Air tubes and sensor leads run along the outside of a robot's forearm in two corrugated conduits. Your part joins them to the forearm's cast cover.

Positions are x along the forearm from the elbow and y across it, on the cover's flat top. The cover runs from x = 168 to 463. It has M6 threads at (186, ±28), M4 threads at (291, 0) and (363, 0), and a 14 mm hole at (327, 0). A closed rubber grommet must plug that hole through your part; its groove takes 6 mm, and the cover's wall is 3.5 mm.

The conduit fittings point along y and seat at y = 42, 29 mm above the cover: M25 x 1.5 at x = 236, M16 x 1.5 at x = 283. A press-in post with a 7.1 mm shank, for a conduit clamp, stands at (392, 0).

Reckon with a 50 N tug on a fitting, and with coolant. Yearly need: 400.

The grommet settles the thickness: 6 mm of groove less 3.5 mm of cover leaves 2.5 mm. I use 5052 aluminium, which bends at a radius of one thickness, cut by laser, bent once and powder coated.

The flat part runs from x = 178 to 404, so one piece reaches from the M6 screws to the clamp's post. It has clearance holes for the four screws, the 14 mm hole and a 7.1 mm hole for the post. The post's hole is masked for the powder coat, which at 0.06 mm or more on its wall would leave it under 7 mm, too tight for the shank.

At y = 37 a shelf 88 mm long is bent up; its outer face comes to y = 42, where the fittings seat. It stands 51 mm above the cover, with 25.5 and 16.5 mm holes at 29 mm. Lock nuts clamp the fittings from inside, so the sheet needs no threads. The shelf's free corners are rounded to 14 mm.

A 50 N tug acts 29 mm above the flat part: 50 × 29 / (88 × 2.5² / 6) = 16 MPa, which the sheet bears easily.

CAD program (FreeCAD, mm):

```python
"""Far plate."""

import FreeCAD as App
import Part
from FreeCAD import Vector
import math


def paired(points):
    """The points and their mirror images about the first axis."""
    return [(x, side * y) for x, y in points for side in ((1, -1) if y else (1,))]


CLEAR = {3: 3.4, 4: 4.5, 5: 5.5, 6: 6.6, 10: 11}
DRESS_SHEET = 2.5
DRESS_SCREWS = paired([(186, 28)])
JUNCTION_AT = (327, 0)
JUNCTION_SCREWS = [(-36, 0), (36, 0)]
FEED_D = 14
SHELF_Y = -37  # where the near plate, a sister part, has its shelf bent up; this plate has it at y = +37
CONDUIT, THIN_CONDUIT = 32, 23
FAR_FITTING = (236, 29)
THIN_FITTING = (283, 29)
SHELVES = {1: (178, 266), -1: (216, 304)}  # from and to, on the near and the far plate
CONDUIT_POST_AT = (392, 0)
CLINCH_HOLE = 7.1  # of that self-clinching post


def polygon(corners):
    """An outline through (x, y) or (x, y, corner radius)."""
    points = [Vector(c[0], c[1], 0) for c in corners]
    turns = []  # the corner point, or the start, middle and end of its arc
    for i, corner in enumerate(corners):
        p = points[i]
        if len(corner) < 3:
            turns.append((p,))
            continue
        r = corner[2]
        back = (points[i - 1] - p).normalize()
        ahead = (points[(i + 1) % len(points)] - p).normalize()
        half = back.getAngle(ahead) / 2
        reach = r / math.tan(half)
        middle = p + (back + ahead).normalize() * (r / math.sin(half) - r)
        turns.append((p + back * reach, middle, p + ahead * reach))
    edges = []
    for i, turn in enumerate(turns):
        edges.append(Part.LineSegment(turns[i - 1][-1], turn[0]).toShape())
        if len(turn) > 1:
            edges.append(Part.Arc(*turn).toShape())
    return Part.Face(Part.Wire(edges))


def pierced(sheet, *holes):
    """The flat sheet less holes: (diameter, points)."""
    for d, points in holes:
        for x, y in points:
            sheet = sheet.cut(Part.makeCylinder(d / 2, DRESS_SHEET + 2, Vector(x, y, -1)))
    return sheet


BOX_SCREWS = [(JUNCTION_AT[0] + x, JUNCTION_AT[1] + y) for x, y in JUNCTION_SCREWS]

# A plate on a forearm cover, with a shelf for conduit fittings
(start, end), rear, edge = SHELVES[-1], SHELVES[1][0], -SHELF_Y
front = CONDUIT_POST_AT[0] + 12
relief = [(start - 8, edge - 3), (rear, edge - 3, 3)]
web = polygon([(rear, -edge), (end, -edge), (end + 8, 5 - edge), (front, 5 - edge, 5), (front, edge - 5, 5), (end + 8, edge - 5),
               (end, edge), (start, edge), *relief])
web = pierced(web.extrude(Vector(0, 0, DRESS_SHEET)), (CLEAR[6], DRESS_SCREWS), (CLEAR[4], BOX_SCREWS), (FEED_D, [JUNCTION_AT]),
              (CLINCH_HOLE, [CONDUIT_POST_AT]))

# Bent sheet with an inner radius of one thickness
section = Part.Face(Part.makePolygon([
    Vector(start, edge, 0),
    Vector(start, edge, DRESS_SHEET),
    Vector(end, edge, DRESS_SHEET),
    Vector(end, edge, 0),
    Vector(start, edge, 0),
]))
bend = section.revolve(Vector(start, edge, 2 * DRESS_SHEET), Vector(1, 0, 0), 90)

long = end - start
fittings = [(CONDUIT, FAR_FITTING), (THIN_CONDUIT, THIN_FITTING)]
shelf = polygon([(0, 0), (long, 0), (long, 46, 14), (0, 46, 14)]).extrude(Vector(0, 0, DRESS_SHEET))
shelf = pierced(shelf, *[(d - 6.5, [(x - start, out - 2 * DRESS_SHEET)]) for d, (x, out) in fittings])
upright = App.Placement(Vector(start, edge + 2 * DRESS_SHEET, 2 * DRESS_SHEET), App.Rotation(Vector(1, 0, 0), 90))
shelf = shelf.transformed(upright.toMatrix())

result = web.multiFuse([bend, shelf]).removeSplitter()
Part.show(result)
```
